A winding needle dives into a stator's 46 mm bore, and this part hangs from the needle's arm and carries the tilting nozzle block on its left flank. Measured from the block's pivot, the arm's 12 mm wide end face, flush with that flank, lies 6 mm behind and reaches from 63 to 145 mm up, with a 5.5 mm hole at 70 mm and an M5 thread at 135 mm whose screw also holds a wire guide in front; the pivot is a 6 mm shoulder screw with an M4 thread, and the block swings through 90° between stops 9 to 14 mm above it, on planes 0 and 4 mm behind it, pressing with up to 390 N and meeting the rear one only up to 12 mm. At the deepest point the flank is 4 mm right of the bore's axis and the pivot 2 mm in front of it, the wire pulls sideways with 30 N, 7 mm below the pivot, and 200 are needed a year.

The bore decides the section. At 12 × 16 mm the bar's outermost corner lies 16 mm beside and 12 mm in front of the bore's axis, a radius of 20 mm, so 3 mm stay free.

In steel that slim bar is still stiff. Over the 70 mm from arm to nozzle, 30 N bends it by 30 × 70³ / (3 × 210,000 × 2,304) = 0.007 mm.

A lug 4 × 5 mm, standing 1.8 mm out of the flank, is the stop for both ends of the tilt. On its front face the block presses on about 1.8 × 5 mm, 390 / 9 = 43 N/mm², and on its rear face on only 1.8 × 3 mm, at most 390 / 5.4 = 72 N/mm², again and again. That and the M4 pivot thread, cut straight into the bar, are why I chose heat-treated 42CrMo4.

The upper screw passes through the bar from the front, and the lower one comes from behind into a blind thread, so the front stays smooth below the wire guide. The bar is milled with its lug in one piece, then blackened.

CAD program (CadQuery, mm):

```python
"""Needle bar. x runs to the right, y to the rear and z up; the nozzle block's pivot meets the flank at (-4, -180, 37)."""

import cadquery as cq

HOLDER_H = 182
NEEDLE_Y, FLANK = -180, -4  # the pivot's y, and the x of the left flank of arm and bar
BAR_W = 12
BAR_DEPTH = 16
NOZZLE_PIVOT_Z = 37
PITCH = {3: 0.5, 4: 0.7, 5: 0.8, 6: 1, 8: 1.25, 10: 1.5, 12: 1.75, 16: 2}
CLEAR = {3: 3.4, 4: 4.5, 5: 5.5, 6: 6.6, 8: 9, 10: 11, 12: 13.5}


def block(x0, x1, y0, y1, z0, z1):
    return cq.Workplane(origin=(x0, y0, z0)).box(x1 - x0, y1 - y0, z1 - z0, centered=False)


def bore(plane, point, d, depth):
    return cq.Workplane(plane, origin=point).circle(d / 2).extrude(depth)


def tapped(plane, point, m, depth):
    """Blind threads, with the core drill two pitches deeper."""
    return bore(plane, point, m, depth).union(bore(plane, point, m - PITCH[m], depth + 2 * PITCH[m]))


ARM_TIP = NEEDLE_Y + 6
LIP_LOW = 100
BAR_FRONT = ARM_TIP - BAR_DEPTH
BAR_TOP_HOLE, BAR_LOW_HOLE = ((FLANK + BAR_W / 2, ARM_TIP, z) for z in (HOLDER_H - 10, LIP_LOW + 7))  # the lower screw goes in from behind
LUG_Y, LUG_Z, LUG_H = (0, 4), (9, 14), 1.8  # the nozzle block's stop, from its pivot


def make_needle_bar():
    pivot = (FLANK, NEEDLE_Y, NOZZLE_PIVOT_Z)
    bar = (
        block(FLANK, FLANK + BAR_W, BAR_FRONT, ARM_TIP, NOZZLE_PIVOT_Z - 10, HOLDER_H)
        .edges("|X and <Y and >Z").fillet(5)
        .edges("|X and <Z").fillet(4)
    )
    lug = block(-LUG_H, 0, *LUG_Y, *LUG_Z).translate(pivot)
    return (
        bar.union(lug)
        .cut(bore("XZ", BAR_TOP_HOLE, CLEAR[5], BAR_DEPTH))
        .cut(tapped("XZ", BAR_LOW_HOLE, 5, 10))
        .cut(bore("YZ", pivot, 4, BAR_W))
    )


result = make_needle_bar()
```
